- Holds the inner ends of the stays that support a drone's rotor guard, between an upper and a lower motor.
- Datum: where the rotor axis crosses the arm's axis.
- Arm: round tube, 25 mm outside, passing right through.
- Arm clamps: inner faces 29 mm either side of the datum, along the arm.
- Motor plates: faces 16 mm above and below. M3 screw heads stand 3 mm in from them, on a 25 mm circle, at 45° to the arm.
- Stays: 8 mm tubes in the arm's plane, starting 22 mm from the datum, at -52 and 67° from the arm's outward direction. Rear guards have a third at -90°.
- Two of the four guards have these angles mirrored.
- Load: 30 N in any direction at the guard's edge, 209 mm from the datum.
- Indoors, in the propellers' wash. 80 a year.

Three sockets at odd angles round a cross bore suit sintered nylon: no tooling, and any angle costs the same.

One piece serves all four guards. It has all three sockets, the front guards leave one empty, and turning it over gives the other hand.

The sleeve is 57.6 mm long, with 0.2 mm of play to each clamp, so the clamps keep it in place along the arm. Its bore is 25.3 mm, to slide on. Square ends 31.8 mm high stand between the motor plates and stop it turning on the tube.

Each socket is 18 mm deep with an 8.3 mm bore, which leaves 0.15 mm all round for adhesive. A 30 N push at the guard's edge gives 30 x 187 = 5.6 N m at the socket's root, or 43 MPa on 131 mm³. That is near the nylon's limit, so the joint is to be load-tested. Four shallow pockets above and four below clear the motor screws' heads.

The part in FreeCAD (millimetres):

```python
"""Stay hub."""

import FreeCAD as App
import Part
from FreeCAD import Vector
from math import cos, radians, sin

ARM_ANGLES = (-45, 45, 135, 225)  # front right, rear right, rear left, front left
STAY_ANGLES = (-52, 67)
REAR_STAY = -90
PRINT_PLAY = 0.15
STAY_FROM = 22
SOCKET_D = 12
SOCKET_L = 18
SOCKET_BORE = 8.3
TUBE_D = 25
CLAMP_T = 6
CLAMP_H = 16
TIP_CLAMPS = (-32, 32)
MOTOR_PCD = 25
MOTOR_HOLES = [(MOTOR_PCD / 2 * cos(radians(a)), MOTOR_PCD / 2 * sin(radians(a))) for a in ARM_ANGLES]


def radial(angle, r=0):
    """A place at radius r whose z axis points outward."""
    turn = App.Placement(Vector(0, 0, 0), App.Rotation(Vector(0, 0, 1), angle))
    return turn * App.Placement(Vector(r, 0, 0), App.Rotation(Vector(0, 1, 0), 90))


def make_stay_hub():
    """Sits on the arm between the motor clamps; its square ends bear on both motor plates. Only the rear ducts use its third socket."""
    half, bore, sockets = TIP_CLAMPS[1] - CLAMP_T / 2 - 0.2, TUBE_D / 2 + PRINT_PLAY, (*STAY_ANGLES, REAR_STAY)
    hub = Part.makeCylinder(TUBE_D / 2 + 2, 2 * half, Vector(-half, 0, 0), Vector(1, 0, 0))
    width, height = TUBE_D + 3, 2 * CLAMP_H - 0.2
    added = [Part.makeBox(4, width, height, Vector(x, -width / 2, -height / 2)) for x in (-half, half - 4)]
    for a in sockets:
        socket = Part.makeCylinder(SOCKET_D / 2, STAY_FROM + SOCKET_L)
        added.append(socket.transformed(radial(a).toMatrix()))
    hub = hub.multiFuse(added).removeSplitter()

    for a in sockets:
        hole = Part.makeCylinder(SOCKET_BORE / 2, 2 * SOCKET_L)
        hub = hub.cut(hole.transformed(radial(a, STAY_FROM).toMatrix()))
    for a in sockets:
        lead_in = Part.makeCone(SOCKET_BORE / 2, SOCKET_BORE / 2 + 0.6, 0.6)
        hub = hub.cut(lead_in.transformed(radial(a, STAY_FROM + SOCKET_L - 0.6).toMatrix()))
    hub = hub.cut(Part.makeCylinder(bore, 2 * half, Vector(-half, 0, 0), Vector(1, 0, 0)))
    for a in (0, 180):
        lead_in = Part.makeCone(bore, bore + 0.5, 0.5)
        hub = hub.cut(lead_in.transformed(radial(a, half - 0.5).toMatrix()))
    for x, y in MOTOR_HOLES:  # room for the motor screws' heads
        for z in (CLAMP_H, -CLAMP_H):
            hub = hub.cut(Part.makeCylinder(3.4, 7, Vector(x, y, z - 7 / 2)))
    return hub.removeSplitter()


result = make_stay_hub()
Part.show(result)
```
